Make the socket for a motor's internal power plug. Heights count from the connection board.

Three 1.5 mm pins stand in a row at 4.2 mm pitch, tips at 16 mm. The outer two are bent sideways below 6.5 mm, to holes in the board 8.4 mm away. Solder joints are 1 mm high. The shaft lies on the plug's square-cornered side. The two nearest wire joints lie 4.1 mm from the middle pin toward the latch and 1.4 mm toward the shaft, and 4.5 mm the other way and 0.7 mm outward. The board reaches 3 mm inward and 3.8 mm outward from the row's middle. The block goes on after soldering, and pushing the plug home must not load those joints.

The bought plug is 4.1 x 12.7 mm, with two corners rounded at R1.85 on one long side as its key. Its latch, at one narrow end, is 2.2 mm wide, runs from the square-cornered side, and hooks 0.5 mm deep, 7.4 mm from the nose.

A metal wall, 11.4 to 14.9 mm up, is later lowered over the block. Its window is 7.4 x 16.5 mm, set 0.25 mm toward the latch. Expect 240 V and 130 °C, and 20,000 a year.

Pins must be held, the plug guided and its force led past the solder. The block's floor, from 6.5 to 9 mm, has 1.7 mm holes with 0.5 mm lead-ins. In each, three crush ribs leave 1.46 mm between them and grip the pin. Two legs stand on the board between the joints and take the push.

Plain round 1.46 mm holes are too tight: a 1.5 mm pin stretches them by 2.7%, about where this plastic breaks. The ribs give way instead, by 0.02 mm each. Pressing the block on can still take more than the 30 N or so that bends the outer pins beside their joints, so a fork holds up the bent pins meanwhile. It slides in over the joints from the shaft's side, with an arm on each side of the inner leg, and is drawn out afterwards.

The pocket is 4.2 x 12.8 mm, with the plug's two round corners, so it goes in one way only. Its rim is at 18 mm, 2 mm above the pin tips, and keeps fingers and the metal wall away from them. Walls of 1.1 mm, 1.0 mm after draft, make the block 6.4 x 15 mm, 15.5 mm over the catch, which leaves 0.5 mm all round in the window.

The catch's edge lies 1.6 mm below the rim, 7.4 mm above the floor, where the latch hooks. The mould parts at that edge, so the undercut needs no slide.

Since it never sees solder heat, flame-retardant PBT with 30% glass is enough.

The model, in build123d:

```python
"""Terminal block. Pushed over the three pins once all joints are soldered. It stands through the metal wall, and is the power plug's socket."""

import functools
from build123d import *

LEAD_IN = 0.5
PIN_D = 1.5
PIN_PITCH = 4.2                     # in the terminal block
BLOCK = (6.5, 9, 18)                # underside, floor and mouth of the terminal block, over the board
BLOCK_WALL = 1.1
BLOCK_DRAFT = 0.5
POCKET = (4.2, 12.8, 1.9)           # depth, width, radius of the two corners that key the plug
CATCH = (0.5, 1.6, 2.4)             # for the plug's latch: height, length, width
PLASTIC_GRIP = 0.04
CRUSH_RIBS = (1.7, 3, 0.2)          # in the pins' holes: diameter of the hole, number and radius of its ribs


def turned(*points, rounds=()):
    """A half section of (radius, z) points, to be revolved about Z; rounds lists (corner number, radius)."""
    with BuildSketch() as section:
        Polygon(*points, align=None)
        for k, radius in rounds:
            fillet(section.vertices().sort_by_distance((*points[k], 0))[0], radius)
    return Plane.XZ * section.sketch


def bored(section):
    """The room that a half section sweeps about Z."""
    with BuildPart() as room:
        revolve(section, Axis.Z)
    return room.part


def socket_outline(grow=0.0):
    """The pocket of the terminal block, with X pointing away from the shaft. Its outer corners are rounder than the inner ones."""
    depth, width, radius = POCKET
    with BuildSketch() as outline:
        Rectangle(depth + 2 * grow, width + 2 * grow)
        fillet(outline.vertices().group_by(Axis.X)[-1], radius + grow)
        fillet(outline.vertices().group_by(Axis.X)[0], 0.4 + max(grow, 0) / 2)
    return outline.sketch


def block_pins():
    return [(0, k * PIN_PITCH) for k in (1, 0, -1)]


@functools.cache
def block_outside():
    """The terminal block's solid form; it is widest under the catch, where its mould parts."""
    (under, _, mouth), (high, length, width) = BLOCK, CATCH
    parting, end = Plane.XY.offset(mouth - length), POCKET[1] / 2 + BLOCK_WALL
    with BuildPart() as block:
        extrude(parting * socket_outline(BLOCK_WALL), amount=length, dir=(0, 0, 1), taper=BLOCK_DRAFT)
        chamfer(block.edges().group_by(Axis.Z)[-1], 0.3)
        extrude(parting * socket_outline(BLOCK_WALL), amount=mouth - length - under, dir=(0, 0, -1), taper=BLOCK_DRAFT)
        with BuildSketch(Plane.YZ.offset(-POCKET[0] / 2)):
            with Locations((end, mouth - length)):
                Polygon((-0.4, 0), (high, 0), (high, 0.3), (-0.4, length - 0.1), align=None)
        extrude(amount=width)
        with BuildSketch(Plane.XY.offset(under)):   # two legs stand on the board, clear of its solder joints
            with Locations((2.4, 0)):
                Rectangle(1.3, 8)
            with Locations((-2.3, 0)):
                Rectangle(1.3, 3)
        extrude(amount=-under, taper=BLOCK_DRAFT)
    return block.part


@functools.cache
def block_pocket():
    _, floor, mouth = BLOCK
    with BuildPart() as pocket:
        extrude(Plane.XY.offset(floor) * socket_outline(), amount=mouth - floor, dir=(0, 0, 1), taper=-BLOCK_DRAFT)
    return pocket.part


@functools.cache
def block_holes():
    """Holes whose crush ribs grip the pins, each with a lead-in. A fork holds up the bent pins while the block is pressed on."""
    (under, floor, _), radius, (hole, count, rib) = BLOCK, (PIN_D - PLASTIC_GRIP) / 2, CRUSH_RIBS
    with BuildPart() as holes:
        with BuildSketch(Plane.XY.offset(under)):
            with Locations(*block_pins()):
                Circle(hole / 2)
                with PolarLocations(radius + rib, count, 90):
                    Circle(rib, mode=Mode.SUBTRACT)
        extrude(amount=floor - under)
        with Locations(*block_pins()):   # the lead-in's cone also slopes the ribs' ends
            add(bored(turned((0, under), (radius + LEAD_IN, under), (0, under + radius + LEAD_IN))))
    return holes.solids()


with BuildPart() as block:
    add(block_outside())
    add([block_pocket(), *block_holes()], mode=Mode.SUBTRACT)

result = block.part
```
